The steel tray of a wheelbarrow ends in a lip of 1.5 mm sheet. Round the nose, where the lip strikes the ground at every tipping, it needs a stiff core.

- The lip is rolled round this part and holds it without other fixing.
- Datum: the barrow's centre line. The lip's outermost edge follows arcs of 276 mm radius, centred 6 mm to each side of it, with a straight piece between.
- The lip overhangs the tray's wall by 20 mm. Core and both layers of sheet must fit within that.
- Two props stand under the lip, 99 mm to each side of the centre line, and push up with about 600 N each.
- The core should reach round most of the nose.
- Outdoors, wet, with cement.
- 20,000 a year.

The lip has to roll round the core without meeting an edge, so I use round bar, solid so that a blow cannot flatten it. Mild steel S235 bends cold round a former and is powder coated where the lip leaves it open.

At 10 mm diameter, bar and two layers of sheet take 13 mm of the 20 mm overhang, which leaves 7 mm for the sheet to turn out of the wall. The bar's centre line then has a radius of 276 − 1.5 − 5 = 269.5 mm.

There is an arc of 75° on each side and 12 mm of straight between, about 718 mm in all. The props meet the bar only 20° round from the middle, so it runs well past both of them. The ends are plain cuts, since the lip covers them.

The model, in CadQuery:

```python
"""Nose bar."""

import math

import cadquery as cq

SHEET = 1.5
MOUTH = (262, -170, 688, 256, 118)
LIP_W = 20
NOSE_BAR_D = 10
NOSE_BAR_ARC = 75  # degrees round each side of the nose
CURL_R = NOSE_BAR_D / 2 + SHEET
NOSE_X = MOUTH[0] - MOUTH[3]  # centre of the nose's right half
NOSE_BAR_R = MOUTH[3] + LIP_W - CURL_R


def arc_point(degrees):
    a = math.radians(degrees)
    return NOSE_X + NOSE_BAR_R * math.sin(a), NOSE_BAR_R * (1 - math.cos(a))


def nose_bar_line():
    inset = NOSE_X
    mid_x, mid_y = arc_point(NOSE_BAR_ARC / 2)
    end_x, end_y = arc_point(NOSE_BAR_ARC)
    return (
        cq.Workplane("XY")
        .moveTo(-end_x, end_y)
        .threePointArc((-mid_x, mid_y), (-inset, 0))
        .lineTo(inset, 0)
        .threePointArc((mid_x, mid_y), (end_x, end_y))
        .wire()
    )


line = nose_bar_line()
end_x, end_y = arc_point(NOSE_BAR_ARC)
slope = math.radians(NOSE_BAR_ARC)
start = cq.Plane(
    origin=(-end_x, end_y, 0),
    xDir=(0, 0, 1),
    normal=(math.cos(slope), -math.sin(slope), 0),
)
bar = cq.Workplane(start).circle(NOSE_BAR_D / 2).sweep(line)

result = bar
```
